A robot's forearm runs in two bearings, one inside a reducer and one just ahead of it; this stationary piece seats the second. Measure from the reducer's flange face. A round nose, 90 across, rises 8 from it and gives the centre, and the reducer's turning output, 76 across, rises 12. Twelve M4 screws on a 102 circle must clamp both the carrier and the reducer to the elbow. The bearing, 70 × 100 × 13, rests its outer ring at height 13; only the part of that ring outside 92 may be touched. A collar with a 120.4 bore slips over the carrier and clamps the ring with twelve more M4 screws on a 111 circle. Tilting moment reaches 450 N m, half of it through this bearing. Yearly need is 300.

The carrier is a spacer that must be flat, parallel and stiff, so it is turned from C45: 120 across, 13 thick, with a 90 mm bore that centres on the reducer's nose. The bore opens to 92 at the bearing face, so the face touches only the permitted part of the outer ring.

The bearing covers part of the inner screw circle, so those heads can't stand proud. They sit in counterbores 7.5 across and 5 deep. The collar's threads run right through, midway between them in angle. Under the full 450 N m the most loaded inner screw is pulled with 4 × 450 / (12 × 0.102) = 1.5 kN. The collar's screws see half the moment: 4 × 225 / (12 × 0.111) = 0.68 kN. M4 takes both. The outside leaves 0.2 mm all round to the collar, which is centred by the bearing instead.

The part in CadQuery (millimetres):

```python
"""J4 bearing carrier. z starts at the seat under the reducer's flange, so the flange face, on which the carrier rests, is at z = 9."""

import cadquery as cq

LEAD_IN = 0.5  # chamfer on bores and spigots

# The J4 reducer; heights run from the flange's seat toward the output face.
FLANGE = 9
PCD = 102
SCREWS = 12
BODY_D = 90
OUTPUT = 21

J4_SHOULDERS = (78, 92)
J4_SHIM = 1
CARRIER_D = 120
J4_BEARING_Z = OUTPUT + J4_SHIM
COLLAR_PCD = 111

# (radius, z) along the outside, then back down the bore
J4_CARRIER = [
    (CARRIER_D / 2 - LEAD_IN, FLANGE),
    (CARRIER_D / 2, FLANGE + LEAD_IN),
    (CARRIER_D / 2, J4_BEARING_Z - LEAD_IN),
    (CARRIER_D / 2 - LEAD_IN, J4_BEARING_Z),
    (J4_SHOULDERS[1] / 2, J4_BEARING_Z),
    (BODY_D / 2, J4_BEARING_Z - 1),
    (BODY_D / 2, FLANGE + LEAD_IN),
    (BODY_D / 2 + LEAD_IN, FLANGE),
]

carrier = cq.Workplane("XZ").polyline(J4_CARRIER).close().revolve(360, (0, 0, 0), (0, 1, 0))

result = (
    carrier
    # M4 clearance holes, counterbored for the heads
    .copyWorkplane(cq.Workplane("XY", origin=(0, 0, J4_BEARING_Z)))
    .polarArray(PCD / 2, 180 / SCREWS, 360, SCREWS)
    .cboreHole(4.5, 7.5, 5)
    # M4 threads, at their full diameter
    .copyWorkplane(cq.Workplane("XY", origin=(0, 0, J4_BEARING_Z)))
    .polarArray(COLLAR_PCD / 2, 0, 360, 12)
    .hole(4)
)
```
